The shin of our robot is a silver two-part shell with slanted openings in its flanks. Design the dark insert that fills the slot along its outer edge and stops people from seeing right through the openings.

Distances run along the shin's centre line from its upper end; the seam plane is the middle.
- Slot: 4.6 mm wide from 8.5 mm, then 11.2 mm wide from 39.5 to 105.6 mm.
- Openings to be backed: seven a side, between 19.5 and 80.7 mm.
- A 5 mm post crosses the seam at 68.5 mm, 1 mm inside the centre line. Round it one shell's boss stops 0.8 mm from the seam.
- A thin lead runs down each shin, 2.2 mm to one side of the seam plane, and needs its room.

It carries no load and must not rattle. Dry use, sun. Yearly need: 18,000.

With no load to carry, this is a trim piece: ASA, injection moulded in dark grey. It stands the sun without paint, where bare ABS would fade and turn brittle.

The strip follows the outer edge in two widths, 4.4 and 11 mm, each 0.1 mm clear of the slot's sides. It is 2.1 mm thick in the wide part and 1.7 in the narrow one. A small raised tongue, 3.4 mm wide and 0.6 mm proud, marks the start of the wide part.

From the strip a web reaches inward between 19 and 82 mm, which covers all seven openings. It is 1.6 mm thick, 0.8 on each side of the seam, so the lead still passes beside it and the shell's boss can close on it.

A 5.2 mm hole in the web fits over the post. Post, boss and slot together trap the insert, and no screw or glue is needed. Alone they would let it rattle, though: it has 0.1 mm of play at the slot's sides and round the post. So each side of the wide part has two crush pips, 0.2 mm high, at 45 and 100 mm; the closing shells squeeze each by 0.1 mm, and their grip also keeps the insert from shifting round the post. Both faces are alike, so the mould parts on the middle plane.

The model, in CadQuery:

```python
"""Shin strip. The dark strip on the shin, with a web that backs the lattice.

The origin lies on the knee axis, 15.5 mm before the shin's upper end; z = 0 is the seam plane.
"""

import math
import cadquery as cq

GAP = 0.1  # round a part that lies in a pocket
CRUSH = 0.1  # crush pips reach this far into what they grip, on each side
SHUT_OFF = 4  # degrees, where the halves of a mould shut on each other
SHIN_L = 171  # knee axis to the centre of the ball
SHIN_DROP = 32
PIN_DROP = 45
LIMB_WALL, LIMB_DRAFT = 1.6, 1.5
SHIN_ROWS = [(0, -7, 7.5, 8.8, 4, 4), (12, -11, 10.3, 10.1, 6, 4), (28, -13.8, 11, 11, 8, 4), (52, -15.5, 11, 11.5, 8.5, 4),
             (74, -15, 10.5, 11.5, 8.5, 4), (95, -12.5, 9.6, 11.2, 5, 3.5), (109, -9.2, 9, 10.6, 4, 3.5)]
SHIN_SPANS = (28, 52, 80)  # where one patch of the skin meets the next
STRIP_T, WEB_T = 2.2, 1.6  # the dark strip along each limb, and its web
STRIPS = [(40, 105.5, 5.5), (9, 42, 2.2)]  # from, to, half width
SHIN_SCREWS = [(68.5, -1), (94, -6)]
BOSS_D = 5
SHIN_WEB = (19, 82)
SHIN_TONGUE = (40.5, 56, 1.7, 0.6)
SHIN_PIPS = (45, 100)  # crush pips on each side of the wide part
SHIN_START = 15.5
ANKLE = 53

drop, pin = math.radians(SHIN_DROP), math.radians(PIN_DROP)
FOOT = cq.Vector(SHIN_L * math.cos(drop), -SHIN_L * math.sin(drop), 0)
ankle = FOOT + cq.Vector(-math.cos(pin), math.sin(pin), 0) * ANKLE
centre_line = cq.Edge.makeBezier([cq.Vector(SHIN_START, 0, 0), cq.Vector(ankle.x + ankle.y / math.tan(pin), 0, 0), ankle])


def row_at(rows, s):
    """The row at s, on curves that pass through the rows and never overshoot them."""
    s = min(max(s, rows[0][0]), rows[-1][0])
    rates = [[(v - u) / (b[0] - a[0]) for u, v in zip(a, b)] for a, b in zip(rows, rows[1:])]
    slopes = [rates[0], *([2 * p * q / (p + q) if p * q > 0 else 0 for p, q in zip(a, b)] for a, b in zip(rates, rates[1:])), rates[-1]]
    k = max(i for i, row in enumerate(rows[:-1]) if row[0] <= s)
    h = rows[k + 1][0] - rows[k][0]
    t = (s - rows[k][0]) / h
    return [(1 + 2 * t) * (1 - t) ** 2 * a + t * (1 - t) ** 2 * h * p + t * t * (3 - 2 * t) * b + t * t * (t - 1) * h * q
            for a, b, p, q in zip(rows[k], rows[k + 1], slopes[k], slopes[k + 1])][1:]


def inner_edge(s):
    return row_at(SHIN_ROWS, s)[0]


def outer_edge(s):
    return row_at(SHIN_ROWS, s)[1]


def along(s, across=0):
    """The frame at s on the shin's centre line: x along it, y outward, z across the leg."""
    t = s / centre_line.Length()
    plane = cq.Plane(centre_line.positionAt(t), centre_line.tangentAt(t), cq.Vector(0, 0, 1))
    return cq.Location(plane) * cq.Location(cq.Vector(0, across, 0))


def spot(s, across=0):
    return along(s, across).toTuple()[0][:2]


def half_section(y0, y1, h, r0, r1):
    """A section on one side of the seam, drafted and rounded."""
    draft = math.radians(LIMB_DRAFT)
    lean = math.tan(draft)
    back0, back1 = (r * math.tan(math.pi / 4 - draft / 2) for r in (r0, r1))  # from the corner to the ends of its arc
    z0, z1 = h - back0 * math.cos(draft), h - back1 * math.cos(draft)
    return (
        cq.Workplane("YZ")
        .moveTo(y0, 0)
        .lineTo(y0 + lean * z0, z0)
        .tangentArcPoint((y0 + lean * h + back0, h), relative=False)
        .lineTo(y1 - lean * h - back1, h)
        .tangentArcPoint((y1 - lean * z1, z1), relative=False)
        .lineTo(y1, 0)
        .close()
        .val()
    )


def lofted(start, end, row):
    """A half body through the sections row(s), span by span; its end faces lean in."""
    joints = [start, *[s for s in SHIN_SPANS if start + 6 < s < end - 6], end]

    def section(s):
        lean = {start: SHUT_OFF, end: -SHUT_OFF}.get(s, 0)
        return half_section(*row(s)).moved(along(s) * cq.Location(cq.Vector(0, 0, 0), cq.Vector(0, 1, 0), lean))

    faces = [cq.Face.makeFromWires(section(start)), cq.Face.makeFromWires(section(end))]
    for a, b in zip(joints, joints[1:]):
        span = cq.Solid.makeLoft([section(s) for s in (a, *[a + (b - a) * k / 4 for k in (1, 2, 3)], b)])
        faces += [f for f in span.Faces() if f.geomType() != "PLANE"]  # the skin without its end caps
    return cq.Solid.makeSolid(cq.Shell.makeShell(faces)).clean()


def shin_field(start, end, *edges):
    """A field along the shin between two edges, each given as a function of the distance."""
    stations = [start + (end - start) * k / 10 for k in range(11)]
    inner, outer = ([cq.Vector(*spot(s, edge(s)), 0) for s in stations] for edge in edges)
    return cq.Wire.assembleEdges([
        cq.Edge.makeSpline(inner),
        cq.Edge.makeLine(inner[-1], outer[-1]),
        cq.Edge.makeSpline(outer),
        cq.Edge.makeLine(outer[0], inner[0]),
    ])


wide, narrow = (
    lofted(start, end, lambda s: (outer_edge(s) - STRIP_T + k / 5, outer_edge(s) - 0.1 - k / 5, half, 0.5, 0.8))
    for k, (start, end, half) in enumerate(STRIPS)
)
strip = cq.Workplane(obj=wide).union(cq.Workplane(obj=narrow))

side = STRIPS[0][2]
pip_h = 0.5 + GAP + CRUSH  # rooted 0.5 deep in the strip
for s in SHIN_PIPS:
    root = cq.Vector(*spot(s, outer_edge(s) - STRIP_T / 2), side - 0.5)
    pip = cq.Solid.makeCone(0.6, 0.6 - pip_h * math.tan(math.radians(20)), pip_h, root, cq.Vector(0, 0, 1))
    strip = strip.union(cq.Workplane(obj=pip))

start, end, half, height = SHIN_TONGUE
tongue = lofted(start, end, lambda s: (outer_edge(s) - 1, outer_edge(s) + height, half, 0.3, 0.5))
strip = strip.union(cq.Workplane(obj=tongue))

field = shin_field(*SHIN_WEB, lambda s: inner_edge(s) + LIMB_WALL + 0.5, lambda s: outer_edge(s) - STRIP_T / 2)
web = cq.Solid.extrudeLinear(field, [], cq.Vector(0, 0, WEB_T / 2))
strip = strip.union(cq.Workplane(obj=web))

boss = cq.Workplane("XY", origin=(0, 0, -1)).center(*spot(*SHIN_SCREWS[0])).circle(BOSS_D / 2 + GAP).extrude(WEB_T + 1)
strip = strip.cut(boss)

result = strip.mirror("XY", union=True)
```
